This piece joins a robot arm's first reducer to its pedestal, and passes 412 N m of turning and about 950 N m of tilting moment. With z = 0 on the deck and the turning axis as centre, the deck has a Ø96 bore and twelve M8 threads on Ø166 from 15°; those at 165° and 195° hold a stop block, 62 wide, which stands on the deck from x = -71 outward and must be kept from sliding sideways under 17 kN. The reducer's fixed carrier, Ø105, has its face at z = 15, with six M10 threads on Ø62 from 30° and a central grease plug, both served from below, and a slip hole for a Ø4 dowel at x = 31; its Ø124 case turns from z = 19 up, a Ø5 setting pin comes down at radius 83 and 60°, and 300 are needed a year.

The crash load picks the material. A notch 62.1 wide keys the block, and its flank bears on about 12 x 6 mm, so 17 kN presses with some 235 MPa. Aluminium 6061 would be near its yield; C45 has room.

The ring is turned from both sides. A Ø95.9 spigot, 5 deep, centres it in the deck. The Ø186 flange is 6 thick and takes the ten free M8 screws. The Ø138 hub ends at z = 17, 2 mm below the turning case, and a recess 2 deep registers the carrier.

Six M10 screws from below grip 20 mm of steel. At 40 kN each, friction holds 6 x 40 x 0.15 x 31 = 1,100 N m, well over 412. A Ø25 hole in the middle lets a tool reach the grease plug, a Ø5 hole through the flange takes the setting pin, and a tight 3.98 hole in the seat holds the dowel.

The model, in FreeCAD:

```python
"""Axis 1 ring."""

import math
import FreeCAD as App
import Part
from FreeCAD import Vector

CLEAR = {2: 2.4, 3: 3.4, 4: 4.5, 5: 5.5, 6: 6.6, 8: 9, 10: 11}
EDGE = 0.5  # lead-in on every bore and spigot
PLAY = 0.1
POINT = 140
DOWEL_DEEP = 5
DOWEL_TIGHT = 3.98
DOWEL_DRILL = 3.8
REAM_DEEP, PIN_DRILL_DEEP = DOWEL_DEEP + 0.5, DOWEL_DEEP + 1.2
ZERO_W = 5  # diameter of the setting pin and of its hole


def polar(r, angle):
    return r * math.cos(math.radians(angle)), r * math.sin(math.radians(angle))


def circle(pcd, count, start=0):
    return [polar(pcd / 2, start + 360 * k / count) for k in range(count)]


def steps(z, *runs, inside=False, edge=EDGE):
    """Half a stepped shaft or bore as (radius, z), from runs of (diameter, up to z); edges that stand out are chamfered."""
    out, points = -1 if inside else 1, []
    for k, (d, end) in enumerate(runs):
        r, way = d / 2, math.copysign(edge, end - z)
        proud = [d and edge and (not 0 <= n < len(runs) or out * (d - runs[n][0]) > 0) for n in (k - 1, k + 1)]
        points += [(r - out * edge, z), (r, z + way)] if proud[0] else [(r, z)]
        points += [(r, end - way), (r - out * edge, end)] if proud[1] else [(r, end)]
        z = end
    return points


REDUCER_1_OUTPUT = 105
REDUCER_1_OUTPUT_BOLTS_M = 10
REDUCER_1_OUTPUT_BOLTS = circle(62, 6, 30)
REDUCER_1_DOWEL = [(31, 0)]
REGISTER = 2  # how deep an output flange stands in its link
DECK_BORE = 96
RING_BOLTS_R = 83
RING_BOLTS_M = 8
RING_BOLTS = circle(2 * RING_BOLTS_R, 12, 15)
RING_D, RING_T, RING_HUB, RING_SPIGOT, RING_SEAT = 186, 6, 138, 5, 15
RING_OUTSIDE = steps(-RING_SPIGOT, (DECK_BORE - PLAY, 0), (RING_D, RING_T), (RING_HUB, RING_SEAT + REGISTER))
RING_INSIDE = steps(-RING_SPIGOT, (25, RING_SEAT), (REDUCER_1_OUTPUT, RING_SEAT + REGISTER), inside=True)
RING_SPOTS = [at for at in RING_BOLTS if at[0] > -80]
ZERO_1 = [polar(RING_BOLTS_R, 60)]
STOP_BACK = -71
STOP_HALF = 31
NOTCH_BACK, NOTCH_HALF, NOTCH_R = STOP_BACK + 0.5, STOP_HALF + PLAY / 2, 4  # the block stands on the deck, keyed in a notch of the ring


def spun(points):
    """A closed half section of (radius, z), revolved about Z."""
    corners = [Vector(r, 0, z) for r, z in points]
    face = Part.Face(Part.makePolygon(corners + corners[:1]))
    return face.revolve(Vector(0, 0, 0), Vector(0, 0, 1), 360)


def point(d, angle=POINT):
    return d / 2 / math.tan(math.radians(angle / 2))


def through(top, spots, d, deep):
    return [Part.makeCylinder(d / 2, deep + 2, Vector(x, y, top - deep - 1)) for x, y in spots]


def doweled(top, spots, d=DOWEL_TIGHT):
    """A reamed hole for a pin, drilled a little deeper."""
    core = DOWEL_DRILL / 2
    end = PIN_DRILL_DEEP + point(DOWEL_DRILL)
    profile = [(0, -0.5), (d / 2, -0.5), (d / 2, REAM_DEEP), (core, REAM_DEEP), (core, PIN_DRILL_DEEP), (0.01, end), (0, end)]
    tool = spun([(r, -deep) for r, deep in profile])
    return [tool.translated(Vector(x, y, top)) for x, y in spots]


ring = spun(RING_OUTSIDE + RING_INSIDE[::-1])

notch = Part.makeBox(RING_D + NOTCH_BACK, 2 * NOTCH_HALF, RING_T, Vector(-RING_D, -NOTCH_HALF, 0))
notch = notch.makeFillet(NOTCH_R, [e for e in notch.Edges if e.BoundBox.ZLength > RING_T / 2])

tools = through(RING_T, RING_SPOTS, CLEAR[RING_BOLTS_M], RING_T)
tools.append(notch)
tools += through(RING_SEAT, REDUCER_1_OUTPUT_BOLTS, CLEAR[REDUCER_1_OUTPUT_BOLTS_M], RING_SEAT + RING_SPIGOT)
tools += doweled(RING_SEAT, REDUCER_1_DOWEL)
tools += through(RING_T, ZERO_1, ZERO_W, RING_T)

result = ring.cut(tools)
Part.show(result)
```
